On a small sun tracker, the tilt servo lies in an open-sided cradle, and this part closes the opening and keeps the servo in. Measure outward from the servo flange's outer face, which is level with the cradle's mouth; Z runs toward the panel from the shaft, X across.

The cradle is 15.8 mm wide there, and its wall behind the servo ends at Z -7.8. Past the flange, the 23 x 12.2 mm gear case, from Z -6 to 17, stands 2.1 mm out, and its tower, 11.8 mm round with a 5.6 mm bump centred at Z 6, 7.6 mm. Flange holes are at Z -8.4 and 19.4; a screw head 3.8 mm wide and 1.7 mm high already sits on the second, and a 2 mm tapping screw comes through the first. Two 5 mm spacers end 4.6 mm out, at X/Z -11/5.5 and 11/21, for M2 screws.

As it tilts, everything passes a fixed post 8.9 mm out at the shaft, closing to 7.2 mm at Z -11.4. Side knocks reach 10 N. Make 200 a year.

The post leaves 7.2 mm at the tightest place, so the cap is 6.6 mm thick and no screw head may stand proud of it. The two M2 screws are therefore countersunk, in 2 mm lugs that rest on the spacers.

It is a PETG print, made on its outer face, so the recesses open upward and need no support. A 2.7 mm deep recess clears the gear case, and a through opening with 0.2 mm a side lets the tower pass. A round pocket clears the screw head on the flange.

The rear flange hole lies at the edge of the servo, beyond the cradle's wall. I give the cap a small ear there with a 1.7 mm pilot hole, so that the tapping screw ties flange and cap together. When a 10 N side knock draws the servo outward, the flange presses on the ear, and the cap's two M2 screws share the load with the screw in the other flange hole; the tapping screw itself carries none of it.

CAD program (build123d, mm):

```python
"""Cradle cap. The origin is on the shaft's axis; the flange's outer face lies at Y -7.7, and outward, to the near side and its post, is -Y."""

import math
from build123d import *

PLAY = 0.2  # a side, round bought parts in printed pockets
CLEAR = {2: 2.4, 2.5: 2.8, 3: 3.4}
SUNK_HEADS = {2: (4.48, 1.24, 1.3), 3: (6.72, 1.86, 2)}  # ISO 10642: head, its height, key
PILOT = 1.7  # 0.85 d, for 2 mm tapping screws in PETG
SERVO_L, SERVO_W, SERVO_H = 23, 12.2, 23
SERVO_OFFSET = 5.5  # shaft to the middle of the case
FLANGE_Z = 18.5
FLANGE_T = 2.4
FLANGE_PITCH = 27.8
TOWER_D = 11.8
BUMP_D = 5.6
BUMP_X = 6
SHAFT_TIP = 32.5
SERVO_BACK = SERVO_L / 2 - SERVO_OFFSET  # shaft to the short end
FLANGE_HOLES = [SERVO_OFFSET + side * FLANGE_PITCH / 2 for side in (-1, 1)]
HORN_WEB = 1
HORN_FACE = SHAFT_TIP + HORN_WEB  # over the servo's bottom
POST_OUT = 19.9
HORN_PROUD = 0.4
TILT_SERVO_Y = HORN_FACE - POST_OUT - HORN_PROUD
CRADLE_WALL = 1.6
CRADLE_NEAR = TILT_SERVO_Y - FLANGE_Z - FLANGE_T
CRADLE_W = SERVO_W + 2 * (PLAY + CRADLE_WALL)
CRADLE_BACK = SERVO_BACK + PLAY + CRADLE_WALL
CRADLE_EDGE, CAP_END = 2.4, 25
CAP_T = 6.6
CAP_FACE = CRADLE_NEAR - CAP_T
FLANGE_BOSS_D = 5
LUG_D = 6
LUG_T = 2
LUGS = [(-11, 5.5), (11, 21)]


def across(y):
    """A sketch plane square to the tilt axis at y; it shows X and Z, and faces the near side."""
    return Plane.XZ.offset(-y)


def tower_outline(play=0):
    with BuildSketch() as tower:
        Circle(TOWER_D / 2 + play)
        with Locations((BUMP_X / 2, 0)):
            SlotCenterToCenter(BUMP_X, BUMP_D + 2 * play)
    return tower.sketch


def cradle_outline(end):
    with BuildSketch() as outline:
        with Locations((0, (end - CRADLE_BACK) / 2)):
            Rectangle(CRADLE_W, end + CRADLE_BACK)
        fillet(outline.vertices().group_by(Axis.Y)[0], CRADLE_EDGE)
    return outline.sketch


def lug_outline():
    with BuildSketch() as lugs:
        for x, z in LUGS:
            with Locations((x - math.copysign(LUG_D / 3, x), z)):
                SlotCenterToCenter(LUG_D * 2 / 3, LUG_D)
    return lugs.sketch


with BuildPart() as cap:
    with BuildSketch(across(CRADLE_NEAR)):
        add(cradle_outline(CAP_END))
        with Locations((0, FLANGE_HOLES[0] + 1)):  # ear for the servo's rear flange screw
            SlotCenterToCenter(2, FLANGE_BOSS_D + 1, rotation=90)
    extrude(amount=CAP_T)
    with BuildSketch(across(CAP_FACE)):
        add(lug_outline())
    extrude(amount=-LUG_T)
    chamfer(cap.faces().sort_by(Axis.Y)[0].edges(), PLAY)
    # room for the gear case and the front flange screw's head
    with BuildSketch(across(CRADLE_NEAR)):
        with Locations((0, SERVO_OFFSET)):
            Rectangle(SERVO_W + 2 * PLAY, SERVO_L + 2 * PLAY)
        with Locations((0, FLANGE_HOLES[1])):
            Circle(FLANGE_BOSS_D / 2)
    extrude(amount=SERVO_H - FLANGE_Z - FLANGE_T + 3 * PLAY, mode=Mode.SUBTRACT)
    with BuildSketch(across(CRADLE_NEAR)):
        add(tower_outline(PLAY), rotation=90)
        with Locations((0, FLANGE_HOLES[0])):
            Circle(PILOT / 2)
    extrude(amount=CAP_T, mode=Mode.SUBTRACT)
    with Locations(across(CAP_FACE)), Locations(*LUGS):  # countersunk, to pass the near post
        CounterSinkHole(CLEAR[2] / 2, SUNK_HEADS[2][0] / 2, LUG_T, counter_sink_angle=90)

result = cap.part
```
